When the panelboard's door is open, one plate stands between the user's hand and live terminals; only the breakers' faces show through. No gap round them may exceed 2.5 mm.

Datum: middle of the front, z from the cabinet's back.

- Four brackets: seats at z = 82.5, with M6 studs at x = ±97.5, y = -285 and 270. Wing nuts with a 15 mm boss hold the plate, which must lift off by hand.
- Branch breakers: two blocks, 60 x 304.4 mm, centred at x = ±57, y = -106, with faces at z = 83; pads and handles stand higher.
- Main breaker: a collar, 21.5 x 51 mm, at x = 0, y = 166. All else behind stays below z = 82, and below z = 70 beyond x = ±115 or y = ±300.
- Door recess: 239 x 631 mm, to be closed by the plate. Its frame rests on the plate at z = 84, with M4 screws at x = ±87, y = ±303, and hangs trim and door on it, about 5 kg.
- Earth lead: M6 at x = 60, y = -306, behind.

Indoors; 2,000 a year.

The plate is a guard first, so its windows follow the breakers closely. Each leaves 1.25 mm all round: 62.5 x 306.9 mm for the branches and 24 x 53.5 mm for the main. The plate can sit 1 mm to one side on its studs, and on the wall, with y upright, it hangs 1 mm low. A shift of 1 mm leaves 0.25 mm on one side and 2.25 mm on the other, which is below 2.5 mm. With 2 mm at its sides, the main's gap would grow to 3 mm and miss the limit. With only 0.8 mm at the branch windows' ends, plate, trim and door would rest on the top breakers, as the breakers' faces reach 0.5 mm into the plate.

I laser cut it from 1.5 mm DC01, which just fills the depth from z = 82.5 to 84, then bend and powder coat it. At 260 x 640 mm it laps the recess by 10.5 mm at the sides and 4.5 mm at the ends. The windows take much of its stiffness, so both long edges turn back by 12 mm.

The stud holes are 8 mm. With 1 mm round each M6 stud, the plate drops over all four at once, and the nuts' 15 mm bosses still cover the holes.

Plain sheet would give an M4 screw 1.5 / 0.7 = 2 turns of thread, so 5.4 mm holes take clinch nuts. A clinched stud takes the earth lead.

The part in FreeCAD (millimetres):

```python
"""Dead front. Its face lies on z = 0."""

import FreeCAD as App
import Part
from FreeCAD import Vector

SHEET = 1.5
SIDES = (-1, 1)
CLINCH = {3: (4.2, 6.3, 1.5), 4: (5.4, 7.9, 2)}  # clinch nuts: hole, outside, height
CLINCH_HOLE = CLINCH[4][0]
STUD_D = 6  # M6 clinch studs, and their holes

TRIM_SCREW_X, TRIM_SCREW_Y = 87, 303
TRIM_SCREWS = [(i * TRIM_SCREW_X, j * TRIM_SCREW_Y) for j in SIDES for i in SIDES]
FRONT_W, FRONT_L, FRONT_FLANGE = 260, 640, 12
# The windows leave 1.25 round the breakers, as the plate can shift 1 on its studs
WINDOW_W, WINDOW_L, WINDOW_X, COLUMN_Y = 62.5, 306.9, 57, -106
MAIN_WINDOW_W, MAIN_WINDOW_L, MAIN_WINDOW_Y = 24, 53.5, 166
WING_X, WING_YS, WING_HOLE = 97.5, (-285, 270), 8
WINGS = [(i * WING_X, y) for y in WING_YS for i in SIDES]
FRONT_STUD = (60, -306)


def rounded_block(width, top, radius):
    """A block from the flange ends up to z = top, with its two long top edges rounded."""
    block = Part.makeBox(width, FRONT_L, FRONT_FLANGE + top,
                         Vector(-width / 2, -FRONT_L / 2, -FRONT_FLANGE))
    edges = [e for e in block.Edges
             if abs(e.CenterOfMass.z - top) < 1e-6 and abs(e.CenterOfMass.x) > 1]
    return block.makeFillet(radius, edges)


def window(width, length, x, y):
    return Part.makeBox(width, length, SHEET, Vector(x - width / 2, y - length / 2, -SHEET))


def discs(d, *places):
    return [Part.makeCylinder(d / 2, SHEET, Vector(x, y, -SHEET)) for x, y in places]


# bent sheet, with an inside radius of one thickness
front = rounded_block(FRONT_W, 0, 2 * SHEET).cut(
    rounded_block(FRONT_W - 2 * SHEET, -SHEET, SHEET))

openings = [window(WINDOW_W, WINDOW_L, i * WINDOW_X, COLUMN_Y) for i in SIDES]
openings.append(window(MAIN_WINDOW_W, MAIN_WINDOW_L, 0, MAIN_WINDOW_Y))
openings += discs(WING_HOLE, *WINGS)
openings += discs(CLINCH_HOLE, *TRIM_SCREWS)
openings += discs(STUD_D, FRONT_STUD)
front = front.cut(openings)

result = front.removeSplitter()
Part.show(result)
```
